Design the moving part of a foot pedal for a stand-on floor machine, 800 a year. From its hinge axis: the platform lies 10 mm below; the base's two ears measure 68 mm over their outsides and take a 10 mm pin; a 20 mm coil spring pushes up 105 mm ahead and must be kept in place. A distance sensor, 26 mm wide, reaches 12 mm above the axis from 36 to 54 mm ahead, and reads steel up to 15 mm away. The ball of the foot, 100 mm ahead, should move 14 mm, from a slope of 14° to 6°. The mat's opening is 92 mm wide and ends 30 mm behind the axis. Someone will stamp on it with 1,200 N.

A stamp must not reach the spring or the sensor, so the treadle carries its own stops. It is a channel of 3 mm S235, laser-cut and bent twice, with the cheeks pointing down. At 6° their front toes meet the platform; at 14° their heels do.

Pressed, it is a beam between toes and pin, 124 mm apart. 1,200 N in the middle gives 37 Nm, and the channel, about 25 mm deep there, sees roughly 36 MPa. Across the cheeks, a shoe covering 100 mm of the tread bends it with 11 Nm, or 72 MPa.

It is 69 mm wide inside, for 0.5 mm beside each ear. The tread's underside is 10 mm above the axis, which leaves 1.8 mm over the sensor when pressed. A 6.6 mm hole above the spring takes the screw that guides it. The hinge holes, 10.2 mm, are drilled after bending so that they line up.

The part in OpenSCAD (millimetres):

```openscad
// Treadle.
//
// Drawn level about its hinge axis, with its front toward -y. In place it rises
// to the front at 14 degrees, and at 6 when it is down. Its cheeks end its travel:
// their toes meet the platform when it is pressed, their heels when it is let go.

$fn = 96;

PIN_D = 10;
PEDAL_SLOPE = 14;
PEDAL_LIFT = 8;
PEDAL_HALF = 34;
PEDAL_PIVOT = [8, 10];
PEDAL_WEB = 10;
PEDAL_SEAT = -97;
TREAD = [-134, 22];

SPRING_GUIDE = [0, PEDAL_SEAT - PEDAL_PIVOT[0], PEDAL_WEB + 3];

half = PEDAL_HALF + 3.5;
nose = TREAD[0];
tail = TREAD[1];
sheet = 3;
bend = 3;  // inside radius
eps = 1;

function ground(y, slope) = [y, y * tan(slope) - PEDAL_PIVOT[1] / cos(slope)];
function toe(y) = ground(y, PEDAL_SLOPE - PEDAL_LIFT);
function heel(y) = ground(y, PEDAL_SLOPE);

function xy(c) = [c[0], c[1]];
function unit(v) = v / norm(v);

// The points of an arc of radius r that rounds the corner at, between its neighbours.
function arc(before, at, after, r) =
    let (
        a = unit(at - before),
        b = unit(after - at),
        turn = atan2(cross(a, b), a * b),
        centre = at + unit(b - a) * r / cos(turn / 2),
        start = atan2(a[1], a[0]) - 90 * sign(turn),
        steps = ceil($fn * abs(turn) / 360)
    )
    [for (i = [0:steps]) centre + r * [cos(start + turn * i / steps), sin(start + turn * i / steps)]];

// A face through corners [u, v] or [u, v, radius].
module outline(corners) {
    n = len(corners);
    polygon([
        for (k = [0:n - 1])
            let (c = corners[k])
            each len(c) > 2
                ? arc(xy(corners[(k + n - 1) % n]), xy(c), xy(corners[(k + 1) % n]), c[2])
                : [c]
    ]);
}

// The section across y: a web with a cheek down each side.
module channel() {
    top = PEDAL_WEB + sheet;
    inner = half - sheet;
    outline([
        [half, -30],
        [half, top, bend + sheet],
        [-half, top, bend + sheet],
        [-half, -30],
        [-inner, -30],
        [-inner, PEDAL_WEB, bend],
        [inner, PEDAL_WEB, bend],
        [inner, -30]
    ]);
}

// The side view, in y and z.
module cheek() {
    outline([
        [nose, 30],
        concat(toe(nose), 3),
        toe(nose + 20),
        [nose + 30, -15],
        [0, -9],
        heel(10),
        concat(heel(tail), 2),
        [tail, 30]
    ]);
}

module treadle() {
    difference() {
        intersection() {
            translate([0, 40, 0])
                rotate([90, 0, 0])
                    linear_extrude(180)
                        channel();
            translate([-40, 0, 0])
                rotate([90, 0, 90])
                    linear_extrude(80)
                        cheek();
        }
        // hinge pin
        rotate([0, 90, 0])
            cylinder(d = PIN_D + 0.2, h = 80, center = true);
        // spring guide
        translate(SPRING_GUIDE - [0, 0, sheet + eps])
            cylinder(d = 6.6, h = sheet + 2 * eps);
    }
}

treadle();
```
